The drive motor at the right end of a router's bridge, together with a sensor junction box and its leads, needs a cover that one person can take off; 40 a year. Measured from the end plate's outer face and its mid-height, the motor ends 166 mm out, the drive box below allows 174 mm, and the plate is 336 mm high with flanges turned outward at front, rear and top. The front and rear flanges are 228 mm apart over their outer faces and carry M6 threads 18 mm out, 104 mm above and below the middle; the motor runs warm, and wood dust settles on everything.

A three-sided box slides on over the flanges from the end. It is 171 mm deep, which leaves 3.5 mm between its end wall and the motor.

The side walls have four slots that open at their free edges. The screws can stay in their threads, only loosened, while the box is drawn off. Inside it measures 228 mm, the flanges' own width; the long side walls can spring over the paint.

At the top, 24 mm lips turn inward and stiffen the edges, with 1 mm to spare over the plate's flange. Between them the top stays partly open, and the bottom is open altogether: the motor's heat can rise out, and dust can fall through.

It is folded from 1.5 mm DC01, which needs no tooling of its own.

The part in build123d (millimetres):

```python
"""Right end box.

Its end wall's outer face lies on y = 0 and its lower edge on z = 0; the end plate's outer face is at y = 171, its mid-height at z = 168.
"""

from build123d import *

def row(count, pitch):
    """Evenly spaced places about zero."""
    return [(k - (count - 1) / 2) * pitch for k in range(count)]


SKIN, SKIN_R = 1.5, 1.5  # covers: sheet, inside bend radius
EDGE_BREAK = 0.3  # on the cut edges of covers that are too large to tumble
CLEAR = {4: 4.5, 5: 5.5, 6: 6.6, 8: 9}  # ISO 273 medium
END_H, END_FRONT, END_REAR = 336, -118, 110
END_BOX_L, END_BOX_START, END_BOX_LIP = (108, 177), 6, 24  # left and right box's end, and start, from the end plate's inner face; lip's width
END_BOX_SCREW_X, END_BOX_SCREW_Z = 24, row(2, 208)  # from the same face, and about the plate's mid-height


def bent(points, thickness, radius):
    """The section of folded sheet: one face follows the points, and the metal lies to their left."""
    points = [Vector(p) for p in points]
    ways = [(b - a).normalized() for a, b in zip(points, points[1:])]
    lefts = [Vector(-w.Y, w.X) for w in ways]
    mitres = [lefts[0], *[(a + b) / (1 + a.dot(b)) for a, b in zip(lefts, lefts[1:])], lefts[-1]]
    others = [p + m * thickness for p, m in zip(points, mitres)]
    with BuildSketch(mode=Mode.PRIVATE) as section:
        Polygon(*points, *others[::-1], align=None)
        for k in range(1, len(points) - 1):
            outside, inside = (points[k], others[k]) if ways[k - 1].cross(ways[k]).Z > 0 else (others[k], points[k])
            fillet(section.vertices().sort_by_distance(outside)[0], radius + thickness)
            fillet(section.vertices().sort_by_distance(inside)[0], radius)
    return section.sketch


HOOD_CORNER = SKIN + SKIN_R
HOOD_SEAM = HOOD_CORNER + 0.5


def top_lip(height, lip, start, end, mitre_start, mitre_end):
    """The turned-in top of a wall that stands on y = 0."""
    with BuildPart(mode=Mode.PRIVATE) as piece:
        with BuildSketch(Plane.YZ.offset(start)):
            add(bent([(lip, height), (0, height), (0, height - 2 * HOOD_CORNER)], SKIN, SKIN_R))
        extrude(amount=end - start)
        with BuildSketch():
            if mitre_start:
                Polygon((start, HOOD_CORNER), (start + lip - HOOD_CORNER, lip), (start, lip), align=None)
            if mitre_end:
                Polygon((end, HOOD_CORNER), (end, lip), (end - lip + HOOD_CORNER, lip), align=None)
        extrude(amount=height, mode=Mode.SUBTRACT)
    return piece.part


def right_lip(width, height, lip, depth):
    return Pos(width / 2, 0) * Rot(0, 0, 90) * top_lip(height, lip, HOOD_SEAM, depth, True, False)


def hood(width, depth, height, lip, lip_depth, stub=None):
    """A three-sided cover: its middle wall stands on y = 0, and mitred lips turn in at the top. The right wall may be a stub."""
    with BuildPart() as cover:
        with BuildSketch():
            add(bent([(-width / 2, depth), (-width / 2, 0), (width / 2, 0), (width / 2, stub or depth)], SKIN, SKIN_R))
        extrude(amount=height - HOOD_CORNER)
        add(top_lip(height, lip, HOOD_SEAM - width / 2, width / 2 - HOOD_SEAM, True, True))
        add(Pos(-width / 2, 0) * Rot(0, 0, -90) * top_lip(height, lip, -lip_depth, -HOOD_SEAM, False, True))
        if not stub:
            add(right_lip(width, height, lip, lip_depth))
    return cover.part


def open_slots(width, depth, reach, heights):
    """Screw slots that open at the free edges of a hood's side walls."""
    with BuildSketch(Plane.YZ, mode=Mode.PRIVATE) as slots:
        with Locations(*[(depth, z) for z in heights]):
            SlotCenterToCenter(2 * reach, CLEAR[6])
    extrude(slots.sketch, amount=width, both=True, mode=Mode.SUBTRACT)


END_BOX_W, END_BOX_H = END_REAR - END_FRONT + 2 * SKIN, END_H + SKIN + 1


def end_box(length):
    depth = length - END_BOX_START
    with BuildPart() as box:
        add(hood(END_BOX_W, depth, END_BOX_H, END_BOX_LIP, depth))
        open_slots(END_BOX_W, depth, END_BOX_SCREW_X - END_BOX_START, [END_H / 2 + z for z in END_BOX_SCREW_Z])
    return box.part


sheet = end_box(END_BOX_L[1])
thickness = SKIN

def across(face):
    return any(abs(edge.length - thickness) < 1e-4 for edge in face.edges().filter_by(GeomType.LINE))

with BuildPart() as part:
    add(sheet)
    cut = {edge for face in part.faces().filter_by(across) for edge in face.edges() if edge.length > 5 * thickness}
    skin = [edge for face in part.faces().filter_by(across, reverse=True) for edge in face.outer_wire().edges()]
    chamfer([edge for edge in skin if edge in cut], EDGE_BREAK)

result = part.part
```
